This quadcopter deck clamps four arm roots from above and carries the electronics. Origin at the board stack's centre, x to the tail, in mm.

Nine M3 screws come up from a lower plate and clamp the roots: at (±15.25, ±15.25), (±7.5, ±21.5) and (0, 0). Once the boards are on, nobody can reach a loose nut, so the threads must stay with the deck. The four at ±15.25 run on upward to hold the boards.

M3 screws also pass up into posts at (-31.3, ±13), (35, ±17.3) and (99.5, ±13.7). Small boards use M2 on a 20 square at the origin; a video unit uses M2 on 20 or 25.5 squares centred at x = 68. Leads must pass through the deck.

Motors up to 180 away each pull 18 N; a landing pushes 34.5 N onto the rear posts. Bare solder joints may touch the deck. Yearly need: 1,500.

Bare joints call for an insulator, so the deck is phenolic laminate, 3 mm thick and routed from sheet.

For captive threads I press nine knurled M3 nuts in from above. Their seats are 4.5 mm with a 0.3 mm lead-in on top. The screws pull each nut's flange down onto the deck, so the clamp does not depend on the press fit. Tapping the laminate itself would give only 3 mm of weak thread.

The outline is widest over the arm roots, 56 mm across, to hold them well out against thrust. It narrows to 39.4 mm beside the video unit. Post holes are 3.2 mm, opened to 3.8 mm underneath, where their screws enter.

A window behind the stack passes leads. It leaves 23 mm of width at x = 48, so the landing gives 34.5 x 51.5 / 34.5 = 52 MPa there, against about 100. Both M2 patterns for the video unit are drilled.

CAD program (CadQuery, mm):

```python
"""Middle plate."""

import math
import cadquery as cq

PLATE_T = 3
M3_CLEAR = 3.2
M2_CLEAR = 2.2
LEAD_IN = 0.3
M3_MOUTH_D = M3_CLEAR + 2 * LEAD_IN  # on the side that the screw comes from
STACK_PITCH = 30.5  # flight controller standard, M3
SMALL_STACK_PITCH = 20  # small board standard, M2
CLAMP_X, CLAMP_Y = 7.5, 21.5
CAGE_GAP = 20  # micro camera standard, 19 to 20 wide
CAGE_T = 6
CAGE_Y = (CAGE_GAP + CAGE_T) / 2
LEG_SCREW = (-31.3, CAGE_Y)
MID_POST = (35, 17.3)
REAR_POST = (99.5, 13.7)
WAIST_Y = 28
MIDDLE_HALF = [(-36.5, 21, 1.5), (-31, 21, 4), (-15.5, WAIST_Y, 3), (14, WAIST_Y, 3), (28.5, 21.8, 4), (51, 21.5, 5), (56, 19.7, 5),
               (79, 19.7, 5), (84, 21, 5), (93, 21, 5), (103.7, 16, 3), (103.7, 10.5, 3), (100.5, 7.5, 3)]
STACK_SLOT_X, STACK_SLOT = 7.5, (11, 3.5)
STACK_VENT_X, STACK_VENT_D = 21, 7
LEAD_WINDOW_HALF = [(40, 7, 1.5), (50, 11, 2)]
VIDEO_X, VIDEO_PITCHES = 68, (20, 25.5)  # video unit standards, M2
VIDEO_SLOT_X, VIDEO_SLOT_Y, VIDEO_SLOT = (61.5, 80.5), 5.3, (15, 3.5)
TAIL_WINDOW_X, TAIL_WINDOW = 94, (7, 16, 2)
NUT_SHANK_D = 4.5


def outline(corners):
    """A closed polygon whose corners are rounded, each to its own radius."""
    points = [cq.Vector(x, y) for x, y, _ in corners]
    bends = []
    for k, (p, (_, _, radius)) in enumerate(zip(points, corners)):
        back, ahead = (points[k - 1] - p).normalized(), (points[(k + 1) % len(points)] - p).normalized()
        half = back.getAngle(ahead) / 2
        reach, rise = radius / math.tan(half), radius / math.sin(half) - radius
        bends.append((p + back * reach, p + (back + ahead).normalized() * rise, p + ahead * reach))
    start = bends[0][-1]
    path = cq.Workplane("XY").moveTo(start.x, start.y)
    for begin, middle, end in bends[1:] + bends[:1]:
        path = path.lineTo(begin.x, begin.y).threePointArc((middle.x, middle.y), (end.x, end.y))
    return path.close()


def mirrored(corners):
    return [(c[0], -c[1], *c[2:]) for c in reversed(corners)]


def both_halves(half):
    return [*half, *mirrored(half)]


def pairs(*places):
    """Each place, and its twin on the left side."""
    return [(x, side * y) for x, y in places for side in (1, -1)]


def square(pitch, x=0):
    return pairs((x - pitch / 2, pitch / 2), (x + pitch / 2, pitch / 2))


STACK_SCREWS = square(STACK_PITCH)
CLAMP_SCREWS = [*pairs((-CLAMP_X, CLAMP_Y), (CLAMP_X, CLAMP_Y)), (0, 0)]
PRESS_NUTS = STACK_SCREWS + CLAMP_SCREWS
POST_SCREWS = pairs(LEG_SCREW, MID_POST, REAR_POST)

TOP = cq.Workplane("XY", origin=(0, 0, PLATE_T))
BOTTOM = cq.Workplane(cq.Plane(origin=(0, 0, 0), xDir=(1, 0, 0), normal=(0, 0, -1)))

window_l, window_w, window_r = TAIL_WINDOW
tail_window = (
    cq.Workplane("XY", origin=(TAIL_WINDOW_X, 0, 0))
    .rect(window_l, window_w)
    .extrude(PLATE_T)
    .edges("|Z")
    .fillet(window_r)
)

result = (
    outline(both_halves(MIDDLE_HALF))
    .extrude(PLATE_T)
    .cut(outline(both_halves(LEAD_WINDOW_HALF)).extrude(PLATE_T))
    .cut(tail_window)
    .copyWorkplane(TOP)
    .rarray(2 * STACK_SLOT_X, 1, 2, 1)
    .slot2D(*STACK_SLOT, 90)
    .cutThruAll()
    .copyWorkplane(TOP)
    .rarray(2 * STACK_VENT_X, 1, 2, 1)
    .hole(STACK_VENT_D)
    .copyWorkplane(TOP)
    .pushPoints(pairs(*[(x, VIDEO_SLOT_Y) for x in VIDEO_SLOT_X]))
    .slot2D(*VIDEO_SLOT)
    .cutThruAll()
    .copyWorkplane(TOP)
    .pushPoints(PRESS_NUTS)
    .cskHole(NUT_SHANK_D, NUT_SHANK_D + 2 * LEAD_IN, 90)
    .copyWorkplane(BOTTOM)
    .pushPoints(POST_SCREWS)
    .cskHole(M3_CLEAR, M3_MOUTH_D, 90)
    .copyWorkplane(TOP)
    .pushPoints(square(SMALL_STACK_PITCH) + [p for pitch in VIDEO_PITCHES for p in square(pitch, VIDEO_X)])
    .hole(M2_CLEAR)
)
```
